Design the edge member that joins a mower's thin hood to the frame's side wall, one at each side.

Coordinates are y rearward and z up from the ground under the machine's middle, in mm.
1. The hood is 1.5 mm steel. Its outer surface has a radius of 700 about y 0, z −130, from y −37 forward to a rounded brow, then drops upright at y −400 to z 317.
2. Five M6 screws come through the side wall at (−53, 556), (−198, 529), (−335, 471), (−388, 420) and (−388, 340). There is no access for a spanner behind them once the hood is on.
3. Someone may lean on the hood's rear edge, at y −22, with 250 N, all of it near one side.
4. The engine shakes it, and it is out in all weathers.
5. Make 600 a year.

The screws need threads that stay put, since nobody can reach behind them. A flange folded from the 1.5 mm skin would need five separate nuts and would have to follow the curve. A curved rib cut from 6 mm S235 plate does both jobs: it holds the skin to shape for welding, and its thickness gives each M6 screw a full diameter of thread.

The rib starts directly under the skin, 1.5 mm below the outer surface, and is 21 mm deep. All five screws lie 12 mm under that surface, so they fall on the rib's middle with 7.5 mm of steel on either side of the hole.

The 250 N lands close to the first screw, so it goes almost straight into the side wall. The laser cuts the outline in one pass, with no rolling. The holes are then drilled and tapped, and the rib is coated together with the hood.

CAD program (build123d, mm):

```python
"""Hood rib, drawn flat: its x is the brief's y, its y is the brief's z, and its thickness lies half to each side of z = 0."""

import math
from build123d import *

TOP = 570
NOSE = -400
HOOD_R, HOOD_T, HOOD_BEND = 700, 1.5, 2
HOOD_AXIS = (0, TOP - HOOD_R)
HOOD_START, HOOD_END = 3, 34  # degrees from the crown, where the roll begins and ends
NOSE_LOW = 317
RIB_T, RIB_W = 6, 21
HOOD_SCREW_R, HOOD_SCREW_ANGLES = 688, (4.4, 16.75, 29.1)
NOSE_SCREWS = [(NOSE + 12, 420), (NOSE + 12, 340)]


def polar(r, angle, about=(0, 0)):
    return about[0] + r * math.cos(math.radians(angle)), about[1] + r * math.sin(math.radians(angle))


HOOD_SCREWS = [polar(HOOD_SCREW_R, 90 + a, HOOD_AXIS) for a in HOOD_SCREW_ANGLES] + NOSE_SCREWS


def hood_section(inside, outside):
    """The band that lies between two depths under the hood's skin, from the start of the roll to the foot of the nose."""
    edges, ends = [], []
    for depth in (inside, outside):
        r, bend = HOOD_R - depth, max(HOOD_BEND + HOOD_T - depth, 0)
        roll = [polar(r, 90 + a, HOOD_AXIS) for a in (HOOD_START, (HOOD_START + HOOD_END) / 2, HOOD_END)]
        corner = polar((roll[2][0] - NOSE - depth) / math.cos(math.radians(HOOD_END)), 180 + HOOD_END, roll[2])
        foot = (NOSE + depth, NOSE_LOW)
        if bend:
            centre = (corner[0] + bend, corner[1] - bend * math.tan(math.radians(45 - HOOD_END / 2)))
            brow = [polar(bend, a, centre) for a in (90 + HOOD_END, 135 + HOOD_END / 2, 180)]
            edges += [Edge.make_three_point_arc(*roll), Edge.make_line(roll[2], brow[0]), Edge.make_three_point_arc(*brow), Edge.make_line(brow[2], foot)]
        else:
            last = math.degrees(math.asin(-(NOSE + depth) / r))
            roll = [polar(r, 90 + a, HOOD_AXIS) for a in (HOOD_START, last / 2, last)]
            edges += [Edge.make_three_point_arc(*roll), Edge.make_line(roll[2], foot)]
        ends.append((roll[0], foot))
    return Face(Wire(edges + [Edge.make_line(a, b) for a, b in zip(*ends)]))


with BuildPart() as rib:
    with BuildSketch():
        add(hood_section(HOOD_T + RIB_W, HOOD_T))
        with Locations(*HOOD_SCREWS):
            Circle(3, mode=Mode.SUBTRACT)  # M6
    extrude(amount=RIB_T / 2, both=True)

result = rib.part
```
